Lets a padlock hold a switch handle at off. It lies in the handle's arm. Datum: its pivot, x toward the grip, y away from the panel, mm.

- Pivot pin 3 across. Slot x -22.5 to 41, 4 wide at the top, drafted to 3.5 at y -9.5.
- The arm's top runs along y = 11 - 0.19x; its underside is 23.5 lower and open at the slot.
- A ledge at x 36 to 39, y -9.5, carries the lever at rest.
- A lock pin stands at x -11 with its head at y -5.5, in a bore 9.8 across. Round the bore, as far as x -3, the slot has a floor at y -9.5. Raising the lever must push it down 5 mm, against a 6 N spring that also folds the lever back.
- Raised, it must take a shackle of 5 to 8 mm above the arm; at rest it must take none.
- Worked by a finger, in plain view. 30,000 a year.

All the functions lie in one plane, so the lever is a flat blank: DC01 steel, 3 mm thick, with 0.5 mm of room on each side at the top of the slot and 0.25 mm at y -9.5. It is tumbled and bright plated because people see and touch it.

The nose is rounded about a point 11 mm from the pivot and 2 mm below it. A lift of 28.4° lowers it by 11 × sin 28.4° - 2 × (1 - cos 28.4°) = 5.0 mm, the pin's full travel. A straight lower edge behind the nose would overlap the rim of the pin's bore by 0.16 mm, which would stop the lever at about 27.5° and the pin at 4.85 mm. So the edge steps up 1 mm at 45° from x -10.6, then slopes back down to the belly. At the full lift the rim lies 0.50 mm behind the foot of this step and 0.16 mm above it, and so clears its face by (0.50 - 0.16) × sin 45° = 0.24 mm.

The 8.5 mm shackle hole is at (29.5, -4). At rest it is inside the arm. At the full lift its lower edge stands about 0.6 mm above the arm, which lets an 8 mm shackle through. With a thin 5 mm shackle the lever can sink back some 9° from the full lift, which lifts the pin only about 1.4 mm.

A belly hangs 4 to 7 mm below the arm, where a finger can push it up. The top edge follows the arm's slope, 0.3 mm proud. At least 3 mm of steel surrounds the hole.

The part in CadQuery (millimetres):

```python
"""Lock lever. x runs along the handle and y up, from the pivot."""

from math import radians, tan
import cadquery as cq

RUN = 0.15
HANDLE_H = 51.5
SLOPE = 11
SLOT_ENDS = (13.5, 77)
SLOT_FLOOR = 24
LEVER_T = 3
PIVOT_R = 36
PIVOT_Z = 33.5
PIVOT_D = 3
SHACKLE_D, SHACKLE_AT = 8.5, (29.5, -4)  # for a shackle of 5 to 8 mm
LOCK_R = 25
LOCK_L = 28


def handle_top(r):
    return HANDLE_H - r * tan(radians(SLOPE))


def outline(*corners):
    """A polygon plate, centred on z = 0; a corner's third number is its radius."""
    plate = cq.Workplane("XY").polyline([c[:2] for c in corners]).close().extrude(LEVER_T / 2, both=True)
    for x, y, r in corners:
        plate = plate.edges(cq.selectors.NearestToPointSelector((x, y, 0))).fillet(r)
    return plate


tip, nose = SLOT_ENDS[1] - 1.5, LOCK_R - 3.5
corners = [(nose, LOCK_L, 3.5), (LOCK_R + 0.4, LOCK_L, 0.5), (LOCK_R + 1.4, LOCK_L + 1, 1),  # the step clears the rim of the pin's bore
           (44, LOCK_L, 3), (53, 11, 3), (64, 11, 3), (70.5, SLOT_FLOOR, 1.5), (tip, SLOT_FLOOR, 1.5),
           (tip, handle_top(tip) + 0.3, 5), (27, handle_top(27) + 0.3, 3), (26, 37, 2), (nose, 35.5, 1.5)]
lever = (
    outline(*[(r - PIVOT_R, z - PIVOT_Z, radius) for r, z, radius in corners])
    .faces(">Z").workplane(origin=(0, 0, 0))
    .hole(PIVOT_D + RUN)
    .pushPoints([SHACKLE_AT])
    .hole(SHACKLE_D)
)

result = lever
```
